An energy chain that feeds a lifting carriage hangs from the mast by this part, which holds the chain's fixed end clear of the column. On the column's side face, M8 threads lie 35 and 61 mm ahead of the rear edge, 40 mm above and below the part's mid-height; the chain's mounting foot faces rearward 103 mm behind that edge, with two M6 bolts at mid-height, 142 and 182 mm out from the side face. Chain and leads weigh about 5 kg and may swing sideways with the same force, the chain must be adjustable 20 mm each way across so that it hangs plumb, and we build 40 machines a year for indoor use.

The column's side and the chain's foot stand square to each other, so one bend joins them. The leg on the column is 185 mm long and carries four 9 mm holes; the other leg reaches 235 mm outward behind the chain. Both are 120 mm high.

The sideways load bends the leg on the column across its thickness, while the weight twists it. At the nearer screws, two holes leave 102 mm of the sheet's 120 mm. With 50 N acting 138 mm behind them, 5 mm sheet sees 50 x 138 / (102 x 5² / 6) = 16 MPa. The weight hangs up to 182 mm out from the column, with the chain set 20 mm outward, and adds a shear stress of 3 x 50 x 182 / (102 x 5²) = 11 MPa. Together they come to √(16² + 3 x 11²) = 25 MPa, about a tenth of the 235 MPa at which S235 yields.

A single slot, 6.6 mm wide and 150 mm long, takes both chain bolts. They can move together by almost 30 mm outward and further inward, which covers the 20 mm asked. S235 sheet is laser-cut, slot and holes included, and bent at an inner radius of 5 mm. Tumbling breaks the edges before painting.

CAD program (FreeCAD, mm):

```python
"""Mast bracket.

The origin is the bend's outer corner, taken square, at mid-height: on the column's side face, 108 mm behind its rear edge. x points outward, y up and z forward.
Places among the constants are the machine's, where y points rearward and the column's rear edge is at y = 275; only the slot's middle is measured from the bracket's own origin.
"""

import math
import FreeCAD as App
import Part
from FreeCAD import Vector

X, Y, Z = Vector(1, 0, 0), Vector(0, 1, 0), Vector(0, 0, 1)
BRACKET_T = 5
MAST_BRACKET_W, MAST_BRACKET_REACH, MAST_BRACKET_LEG, MAST_BRACKET_Z = 120, 235, 185, 1555
MAST_BRACKET_SLOT = (140, 150)  # middle, length; in it the energy chain is set plumb
MAST_BRACKET_SCREWS = [(y, MAST_BRACKET_Z + z) for y in (214, 240) for z in (-40, 40)]
LINK_PITCH = 46
LINK_H = 35
HANGING_Y = 70  # the leg on the carriage
CLEARANCE = {6: 6.6, 8: 9}  # ISO 273 medium


def bend_span(links):
    return LINK_PITCH / math.tan(math.pi / 2 / links)


MAST_BRACKET_Y = HANGING_Y + bend_span(10) + LINK_H / 2 + BRACKET_T


def bent_section(y, base, leg, t):
    """Sheet bent square at an inner radius of its thickness. The outer corner is at x = z = 0; the base runs along x."""
    def point(x, z):
        return Vector(x, y, z)

    def bend(r):
        """From the leg to the base, about the bend's centre."""
        middle = 2 * t - r * math.sqrt(0.5)
        return Part.Arc(point(2 * t - r, 2 * t), point(middle, middle), point(2 * t, 2 * t - r))

    return Part.Face(Part.Wire([edge.toShape() for edge in (
        bend(2 * t),
        Part.LineSegment(point(2 * t, 0), point(base, 0)),
        Part.LineSegment(point(base, 0), point(base, t)),
        Part.LineSegment(point(base, t), point(2 * t, t)),
        bend(t),
        Part.LineSegment(point(t, 2 * t), point(t, leg)),
        Part.LineSegment(point(t, leg), point(0, leg)),
        Part.LineSegment(point(0, leg), point(0, 2 * t)),
    )]))


def slot_section(middle, length, across):
    r = across / 2
    left, right = middle - length / 2, middle + length / 2
    return Part.Face(Part.Wire([edge.toShape() for edge in (
        Part.LineSegment(Vector(left + r, -r, 0), Vector(right - r, -r, 0)),
        Part.Arc(Vector(right - r, -r, 0), Vector(right, 0, 0), Vector(right - r, r, 0)),
        Part.LineSegment(Vector(right - r, r, 0), Vector(left + r, r, 0)),
        Part.Arc(Vector(left + r, r, 0), Vector(left, 0, 0), Vector(left + r, -r, 0)),
    )]))


width = MAST_BRACKET_W
reach = MAST_BRACKET_REACH
leg = MAST_BRACKET_LEG
slot = MAST_BRACKET_SLOT
holes = [Vector(0, z - MAST_BRACKET_Z, MAST_BRACKET_Y - y) for y, z in MAST_BRACKET_SCREWS]

bracket = bent_section(-width / 2, reach, leg, BRACKET_T).extrude(Y * width)
bracket = bracket.cut(slot_section(slot[0], slot[1], CLEARANCE[6]).extrude(Z * BRACKET_T))
for hole in holes:
    bracket = bracket.cut(Part.makeCylinder(CLEARANCE[8] / 2, BRACKET_T, hole, X))

result = bracket
Part.show(result)
```
